One of two toothed discs in a robot's drive sprocket, this one takes the torque from the hub, up to 0.93 N m at stall, and passes half on through three M3 standoffs on a 12 mm radius. The hub ends in a spigot 7.5 mm across and 1.8 mm long with two flats 6 mm apart, and an M4 screw with a 9 mm washer clamps the disc there. It pulls a plastic link track with hinges 9.4 mm apart, each a round knuckle 3.6 mm across, and 15 of them pass in a turn; the teeth enter slots 2.8 mm wide. Dry indoor use; 4,000 a year.

Fifteen hinges of 9.4 mm put the pins on a radius of 4.7 / sin 12° = 22.6 mm. The root circle lies one knuckle radius and 0.03 mm inside that, at 20.8 mm, so that each knuckle can settle between two teeth. The teeth taper from 4.8 to 2 mm, with rounded tips at 24.5 mm, to find their slots easily.

Sheet of 2 mm leaves 0.4 mm on either side in a slot, and is thicker than the spigot is long, so the washer clamps the disc and not the hub. The bore copies the spigot's flats with 0.2 mm of play.

Stall pulls 0.93 / 0.0226 = 41 N. On a single tooth that bends the root to about 11 MPa, so 5052-H32 is strong enough and laser cutting gives the whole outline. Three windows between the standoffs save weight and leave a 3.3 mm rim.

CAD program (CadQuery, mm):

```python
"""Outer disc."""

from math import pi, sin, sqrt
import cadquery as cq

SHEET = 2
MOTOR_HOLE = 3.2
PITCH = 9.4
KNUCKLE_R = 1.8
TEETH = 15
PITCH_R = PITCH / 2 / sin(pi / TEETH)
ROOT_R, TIP_R = PITCH_R - KNUCKLE_R - 0.03, 24.5
TOOTH_ROOT, TOOTH_TIP = 4.8, 2
POSTS = 3
POST_R = 12
DISC_WINDOW_R, DISC_WINDOW_CHORD, DISC_WINDOW_CORNER = 17.5, 9.5, 1.5
SPIGOT_D = 7.5
SPIGOT_AF = 6
DISC_PLAY = 0.2

# A tooth and a post lie on +x. The outer disc is keyed to the hub's spigot.
foot = sqrt(ROOT_R**2 - TOOTH_ROOT**2 / 4)
window_y = sqrt(DISC_WINDOW_R**2 - DISC_WINDOW_CHORD**2)

window = (
    cq.Workplane("XY")
    .moveTo(-DISC_WINDOW_CHORD, window_y)
    .threePointArc((-DISC_WINDOW_R, 0), (-DISC_WINDOW_CHORD, -window_y))
    .close()
    .extrude(SHEET)
    .edges("|Z")
    .fillet(DISC_WINDOW_CORNER)
)

bore = (
    cq.Workplane("XY")
    .circle((SPIGOT_D + DISC_PLAY) / 2)
    .extrude(SHEET)
    .intersect(cq.Workplane("XY").rect(2 * SPIGOT_D, SPIGOT_AF + DISC_PLAY).extrude(SHEET))
)

tooth = (
    cq.Workplane("XY")
    .polyline([
        (foot, -TOOTH_ROOT / 2),
        (TIP_R, -TOOTH_TIP / 2),
        (TIP_R, TOOTH_TIP / 2),
        (foot, TOOTH_ROOT / 2),
    ])
    .close()
    .extrude(SHEET)
    .edges("|Z")
    .edges(">X")
    .fillet(0.6)
)

posts = (
    cq.Workplane("XY")
    .polarArray(POST_R, 0, 360, POSTS)
    .circle(MOTOR_HOLE / 2)
    .extrude(SHEET)
)

disc = cq.Workplane("XY").circle(ROOT_R).extrude(SHEET)
for i in range(TEETH):
    disc = disc.union(tooth.rotate((0, 0, 0), (0, 0, 1), i * 360 / TEETH))
for i in range(POSTS):
    disc = disc.cut(window.rotate((0, 0, 0), (0, 0, 1), i * 360 / POSTS))

result = disc.cut(posts).cut(bore)
```
